- Holds a servo motor's power receptacle above its rear end housing and covers the lead joints; 20,000 a year.
- Datum: the receptacle's centreline on the housing's pad; x toward the shaft end, y across, z up.
- Pad: x −22.5 to 5.3, 58 mm wide, under a seal squeezed to 0.8 mm. M3 threads at x −19.5 and 0, y ±24.5.
- Pad window for three leads: x −19.5 to −7, y ±13.5. Earth screw at (−2.5, 7), 4.4 mm high.
- Ahead of the pad the motor's frame lies 4 mm lower.
- Receptacle: 35 mm square flange on a second 0.8 mm seal, M3 screws on a 27 mm square. Its body is 27 mm across and 7 deep, its solder cups 11 deep. Seat at most 35 mm above the pad.
- Four 2 mm leads need slack inside.
- IP67, 110 °C; the box must be earthed.

The box needs two flat sealing faces, a hollow open at both ends and threads, 20,000 times a year. I die-cast it in A380 and machine only the faces, holes and screw seats.

A tower 36 mm square at the top has a 30.5 mm bore, which takes the receptacle's body and leaves metal for its M3 threads. It is 19.4 mm high, for the cups and the slack. From below, a pocket 21 x 27 mm and 7.5 high spans both window and earth screw. That is higher than the 5 mm foot, so a hood 10 mm high roofs it behind the tower with 2.5 mm of metal.

The tower overhangs the frame. Its heel reaches down 4.4 mm and stops 0.4 short, so the box rests on its seal alone. The foot's screws have spot-faced seats, kept free of paint, where toothed washers bite and earth the box.

The model, in FreeCAD:

```python
"""Connector box. Z = 0 is its underside, which the squeezed seal holds 0.8 above the pad."""

import math
import FreeCAD as App
import Part
from FreeCAD import Vector

SQUARE = 130
FRAME_REAR = -74.5
CORE_DRAFT = 3
STOCK = 0.5
CLEAR = {3: 3.4, 4: 4.5, 6: 6.6}
PITCH = {3: 0.5, 4: 0.7, 6: 1, 8: 1.25}
WINDOW_W = 27
WINDOW_R = 3
POWER_Z = -79.8
FOOT_X = -8.6
FOOT_L = 27.2
FOOT_W = 58
FOOT_H = 5
FOOT_R = 0.8
FOOT_SPOTS = [(x, y) for x in (-19.5, 0) for y in (-24.5, 24.5)]
SCREW_SEAT_D, SCREW_SEAT = 6, 4.8  # bare seats, into which toothed washers bite: they earth the box
EJECTOR_D, EJECTOR_MARK = 4, 0.15
TOWER, TOWER_H, TOWER_R, TOWER_BULGE, TOWER_BORE, TOWER_FLOOR, TOWER_HEEL = 36, 19.4, 3.5, 2, 30.5, 3, -4.4
HOOD_L, HOOD_W, HOOD_H, HOOD_R = 8, 33, 10, 1.2  # the step behind the tower, which roofs the pocket
POCKET_X, POCKET_L, POCKET_H = -9, 21, 7.5  # over the window and the earth screw
POWER_HOLES = 27


def tan(degrees):
    return math.tan(math.radians(degrees))


def pinwheel(point):
    """Four places, a quarter turn apart."""
    x, y = point
    return [(x, y), (y, -x), (-x, -y), (-y, x)]


def square_pattern(pitch):
    return pinwheel((-pitch / 2, pitch / 2))


def at(shape, spots):
    """Copies of a shape, one at each (x, y)."""
    return [shape.translated(Vector(x, y, 0)) for x, y in spots]


def corner(x, y, z, radius, start, end):
    """An arc about (x, y, z), from one angle to another."""
    angles = [math.radians(a) for a in (start, (start + end) / 2, end)]
    return Part.Arc(*[Vector(x + radius * math.cos(a), y + radius * math.sin(a), z) for a in angles])


def rounded_rectangle(x, length, width, radius, z):
    a, b = length / 2 - radius, width / 2 - radius
    centres = [(x + a, b), (x - a, b), (x - a, -b), (x + a, -b)]
    arcs = [corner(cx, cy, z, radius, 90 * i, 90 * i + 90) for i, (cx, cy) in enumerate(centres)]
    edges = []
    for arc, following in zip(arcs, arcs[1:] + arcs[:1]):
        edges += [arc.toShape(), Part.LineSegment(arc.EndPoint, following.StartPoint).toShape()]
    return Part.Wire(edges)


def tapered_block(x, length, width, radius, start, end, draft):
    """A rounded block, length by width at start, tapering toward end."""
    inset = (end - start) * tan(draft)
    return Part.makeLoft([
        rounded_rectangle(x, length, width, radius, start),
        rounded_rectangle(x, length - 2 * inset, width - 2 * inset, radius - inset, end),
    ], True, True)


def pin(d, start, end, draft=CORE_DRAFT):
    """A boss or a core pin: d across at start, tapering toward end."""
    height = abs(end - start)
    way = Vector(0, 0, math.copysign(1, end - start))
    return Part.makeCone(d / 2, d / 2 - height * tan(draft), height, Vector(0, 0, start), way)


def tapped(size, start, end):
    """A thread from start down to end, in a hole drilled 1.5 pitches deeper."""
    down, core = Vector(0, 0, -1), (size - PITCH[size]) / 2
    floor = end - 1.5 * PITCH[size]
    thread = Part.makeCylinder(size / 2, start - end, Vector(0, 0, start), down)
    drilled = Part.makeCylinder(core, end - floor, Vector(0, 0, end), down)
    tip = Part.makeCone(core, 0, core * tan(31), Vector(0, 0, floor), down)
    return thread.fuse([drilled, tip]).removeSplitter()


RECEPTACLE_THREAD = 6.5


def box_pocket():
    """The core that opens the connector box from below."""
    return tapered_block(POCKET_X, POCKET_L, WINDOW_W, WINDOW_R, -STOCK, POCKET_H, CORE_DRAFT)


HEEL_X = FRAME_REAR - POWER_Z + 0.5  # in front of this the tower reaches down to the frame


def rounded_step(x, length, width, height, edge):
    """The foot or the hood, on the box's cast underside."""
    step = tapered_block(x, length, width, 2, -STOCK, height, 2)
    return step.makeFillet(edge, [e for e in step.Edges if e.CenterOfMass.z > height - 0.01])


def tower_section(half, z):
    """The tower's outline at a height; half: half its width at the heel."""
    inset = (z - TOWER_HEEL) * tan(CORE_DRAFT)
    radius = TOWER_R - inset
    bulge_r = (half ** 2 + TOWER_BULGE ** 2) / (2 * TOWER_BULGE)
    c = half - TOWER_R
    reach = math.sqrt((bulge_r - TOWER_R) ** 2 - c ** 2)
    front = half + TOWER_BULGE - bulge_r + reach
    angle = math.degrees(math.atan2(c, reach))
    arcs = [
        corner(front, c, z, radius, angle, 90),
        corner(-c, c, z, radius, 90, 180),
        corner(-c, -c, z, radius, 180, 270),
        corner(front, -c, z, radius, 270, 360 - angle),
    ]
    edges = []
    for arc, following in zip(arcs, arcs[1:]):
        edges += [arc.toShape(), Part.LineSegment(arc.EndPoint, following.StartPoint).toShape()]
    bulge = Part.Arc(arcs[3].EndPoint, Vector(half + TOWER_BULGE - inset, 0, z), arcs[0].StartPoint)
    return Part.Wire(edges + [arcs[3].toShape(), bulge.toShape()])


def box_casting():
    top, half = TOWER_H + STOCK, TOWER / 2 + (TOWER_H - TOWER_HEEL) * tan(CORE_DRAFT)
    casting = Part.makeLoft([tower_section(half, TOWER_HEEL), tower_section(half, TOWER_H)], True, True)
    # cores the heel out
    heel = tapered_block((HEEL_X + half) / 2, half - HEEL_X - 5, TOWER - 2.5, 2, TOWER_HEEL, 0, 5)
    casting = casting.cut(heel)
    for core in at(pin(4.6, -1, 8), [spot for spot in square_pattern(POWER_HOLES) if spot[0] > 0]):
        casting = casting.cut(core)
    casting = casting.fuse(rounded_step(FOOT_X, FOOT_L + 0.2, FOOT_W, FOOT_H, FOOT_R))
    casting = casting.fuse(rounded_step(FOOT_X + (HOOD_L - FOOT_L) / 2, HOOD_L, HOOD_W, HOOD_H, HOOD_R))
    casting = casting.removeSplitter()
    marks = [((a[0] + b[0]) / 2, a[1]) for a, b in zip(FOOT_SPOTS, FOOT_SPOTS[2:])]
    for mark in at(pin(EJECTOR_D, FOOT_H, FOOT_H - EJECTOR_MARK, 10), marks):
        casting = casting.cut(mark)
    casting = casting.cut(pin(TOWER_BORE, top, TOWER_FLOOR, 2.4))
    return casting.cut(box_pocket())


box = box_casting()
box = box.cut(Part.makeBox(FOOT_W, SQUARE, -TOWER_HEEL, Vector(HEEL_X - FOOT_W, -SQUARE / 2, TOWER_HEEL)))
tools = at(Part.makeCylinder(CLEAR[3] / 2, FOOT_H), FOOT_SPOTS)
tools += at(Part.makeCylinder(SCREW_SEAT_D / 2, HOOD_H - SCREW_SEAT, Vector(0, 0, SCREW_SEAT)), FOOT_SPOTS)
tools += at(tapped(3, TOWER_H, TOWER_H - RECEPTACLE_THREAD), square_pattern(POWER_HOLES))
for tool in tools:
    box = box.cut(tool)

result = box.removeSplitter()
Part.show(result)
```
